Seal the joint between a motor's power receptacle and the aluminium block under it, to IP65.

- The receptacle has a flat flange, 44.5 square, with a rear barrel of 34.9 diameter through its middle.
- The block has a round recess on the same axis, 41.7 across and 1.2 deep, round a hole that is 36.3 wide at the recess's floor.
- Four M3 screws on a 34.9 square pull the flange down until it meets the block's metal. Their holes are open to the weather.
- Splashes of oil and coolant, air up to 40 °C, a housing near 90 °C.
- The joint is opened for repair, so the seal must come out clean.
- Yearly need: 12,000.

Oil and coolant at 90 °C call for nitrile rubber. The joint is flat and round, so a ring cut from sheet on a steel-rule die is enough, and it lifts out without scraping.

Sheet of 1.5 mm in a recess 1.2 deep is squeezed by 20% when the metal faces meet, however hard the screws are turned.

The ring is 36.7 inside and 41.1 outside. It rests wholly on the recess's floor, with 0.3 to spare at the outer wall. Rubber doesn't shrink in volume, so its 2.2 width grows to 2.2 × 1.5 / 1.2 = 2.75. Between barrel and recess wall there is 3.4, so it can bulge without holding the flange up.

The whole ring lies inside the four screw holes, and water that runs down a screw stays on the wet side.

The part in build123d (millimetres):

```python
"""Power gasket."""

from build123d import *

PLAY = 0.2  # round what is moulded, stamped or die-cut
GASKET_T = 1.5
GASKET_SEAT = 3  # width of the recess under each receptacle
POWER = dict(flange=44.5, holes=34.9, thread=38.1, front=21, back=34.9, cutout=35.7)  # MS3102, shell 24


def ring(bore, outside, width):
    with BuildPart() as part:
        with BuildSketch():
            Circle(outside / 2)
            Circle(bore / 2, mode=Mode.SUBTRACT)
        extrude(amount=width)
    return part.part


def receptacle_gasket(shell):
    """Bore and outside of the flat ring under a receptacle; it has room to bulge in its recess."""
    return shell["cutout"] + 1, shell["cutout"] + 2 * GASKET_SEAT - 3 * PLAY


result = ring(*receptacle_gasket(POWER), GASKET_T)
```
